Needed: 3,000 pistons a year, working in opposed pairs in a 10 mm hard-anodised, greased bore. Take the middle of the bore as datum. At rest each piston meets its twin there, and air at up to 8 bar enters from the side between them. Its outer end pushes a jaw's round tail, 2.5 mm in radius, which at rest touches it 6 mm from the middle; the contact wanders from 1 mm on one side of the axis to 0.1 mm on the other. The stroke is 5.6 mm and the force 60 N, and the bore guides up to 11.1 mm from the middle. The piston carries a 7 × 10 × 2.1 mm U-cup with its lips to the air, and a 4 × 2 mm magnet that a switch beside the bore must sense.

The twin and the tail fix the length at 6 mm, so seal, magnet and guidance must share it. Brass C360 turns quickly, slides well on hard anodising and doesn't screen the magnet.

The diameter of 9.93 mm leaves 0.07 mm of play in the bore. The seal groove is 2.5 mm wide on a 7 mm floor and starts 1.3 mm from the air end. That leaves a short land on the air side and a 2.2 mm land behind the outer face, where the tail pushes off centre. At full stroke about 5 mm of the piston is still in the guiding bore.

The outer face is flat, so the tail can slide across it. On the air side a 6 mm boss stands 0.2 mm proud. Where two bosses meet, a 0.4 mm gap stays open round them, and the air can get between the pistons.

The magnet drops into a 4.1 mm seat, 2.4 mm deep, and lies 0.4 mm below the boss, clear of the blows when the pistons meet. Glue holds it there, since the twins' magnets face each other with unlike poles and would pull each other out of their loose seats.

The part in build123d (millimetres):

```python
"""Piston. The air side lies on z = 0, the face that pushes the tail looks up."""

from build123d import *

PIVOT_Y = 8.5
LEAD_IN = 0.3
NUB_R = 2.5
PISTON_D = 9.93
PISTON_L = PIVOT_Y - NUB_R  # 5 mm of it is still guided at full stroke
PISTON_BOSS_D, PISTON_BOSS_H = 6, 0.2  # at home the two bosses meet, and let the air between the pistons
GLAND_D, GLAND_W, GLAND_Z = 7, 2.5, 1.3  # groove for a miniature U-cup 7 x 10 x 2.1, whose lips face the air
MAGNET_SEAT_D, MAGNET_SEAT_DEPTH = 4.1, 2.4

radius = PISTON_D / 2
with BuildPart() as piston:
    with BuildSketch(Plane.XZ) as section:
        Rectangle(PISTON_BOSS_D / 2, PISTON_BOSS_H, align=Align.MIN)
        with Locations((0, PISTON_BOSS_H)):
            Rectangle(radius, PISTON_L - PISTON_BOSS_H, align=Align.MIN)
        chamfer(section.vertices().group_by(Axis.X)[-1], LEAD_IN)
        with Locations((GLAND_D / 2, GLAND_Z)):
            Rectangle(radius, GLAND_W, align=Align.MIN, mode=Mode.SUBTRACT)
    revolve(axis=Axis.Z)
    with Locations(Rot(X=180)):
        CounterSinkHole(MAGNET_SEAT_D / 2, MAGNET_SEAT_D / 2 + LEAD_IN, MAGNET_SEAT_DEPTH, 90)

result = piston.part
```
